Five million rechargeable cells a year each need one positive contact, standing on the circuit board at the top of the cell.

Take heights from the board's top face, on the axis. The device's contact presses down at 1.75 mm with up to 20 N. It sits behind a guard ring with a 7.5 mm hole, which occupies 0.55 to 1.55 mm.

The board is 16.2 mm across and rests on a ledge with a 15 mm bore. The holder round it is 16.5 mm across inside, and its rim stands 0.25 mm above the board. An insulating washer with a 10.5 mm bore will lie across that rim and your part.

In a fault, gas comes up through two slots in the board that reach 2.9 mm from the axis. It must get out while the device's contact covers the top. The part carries 3 A, is joined to the board's copper, and is handled and carried loose among keys and coins.

A hollow button with a wide flange makes the contact, passes through the guard ring and collects the gas. It is pressed from 0.25 mm DC01 steel, which draws well, and nickel-plated for contact and soldering.

- **Button:** 5.5 mm across at the top and 6.4 mm at the foot, which leaves 0.55 mm a side in the guard ring. The wall slopes, which eases drawing. The bends are 0.125 mm inside, half the sheet's thickness, so they are restruck after two draws.
- **Flange:** 15.5 mm across. It reaches 0.25 mm past the ledge's bore all round, so the steel helps the board to carry the push. Its thickness brings it flush with the holder's rim, and the washer lies flat.
- **Gas holes:** four of 1 mm, 3.1 mm² together, pierced in the wall because the contact covers the top.

Between the holes the wall has 3.5 mm² of steel, so 20 N gives about 6 MPa. Bending of the top under a small contact is to be tested.

The model, in build123d:

```python
"""Button cap."""

import math
from build123d import *

STEEL = 0.25
DISC = 0.3
BUTTON_TOP_D, BUTTON_FOOT_D, BUTTON_H, FLANGE_D, BUTTON_BEND = 5.5, 6.4, 1.5, 15.5, 0.25
CAP_HOLE_D = 1
CAP_HOLES = 4
BUTTON_BOSS = (BUTTON_TOP_D - STEEL, BUTTON_FOOT_D - STEEL, BUTTON_H, STEEL)


def sheet_section(line, thickness, bend):
    """Section of a formed sheet about its middle line."""
    with BuildSketch() as section:
        with BuildLine():
            FilletPolyline(line, radius=bend)
        trace(line_width=thickness)
    return section.sketch


def drawn(line, thickness, bend, arc=360):
    """A round shell of sheet."""
    with BuildPart() as shell:
        with BuildSketch(Plane.XZ):
            add(sheet_section(line, thickness, bend))
        revolve(axis=Axis.Z, revolution_arc=arc)
    return shell.part


def hat(top_d, foot_d, height, thickness, bend, flange_d):
    """A flange on z = 0 with a conical boss; diameters are to the middle of the sheet."""
    low, high = thickness / 2, thickness / 2 + height
    return drawn([(0, high), (top_d / 2, high), (foot_d / 2, low), (flange_d / 2, low)], thickness, bend)


def cap_holes(top_d, foot_d, height, thickness):
    """Places of the gas holes, half way up a boss and square to its wall."""
    slope = math.degrees(math.atan2(height, (foot_d - top_d) / 2))
    first = Pos((top_d + foot_d) / 4, 0, (height + thickness) / 2) * Rot(Y=slope)
    return [Rot(Z=360 * k / CAP_HOLES) * first for k in range(CAP_HOLES)]


with BuildPart() as cap:
    add(hat(*BUTTON_BOSS, BUTTON_BEND, FLANGE_D))
    with Locations(cap_holes(*BUTTON_BOSS)):
        Cylinder(CAP_HOLE_D / 2, 2 * DISC, mode=Mode.SUBTRACT)

result = cap.part
```
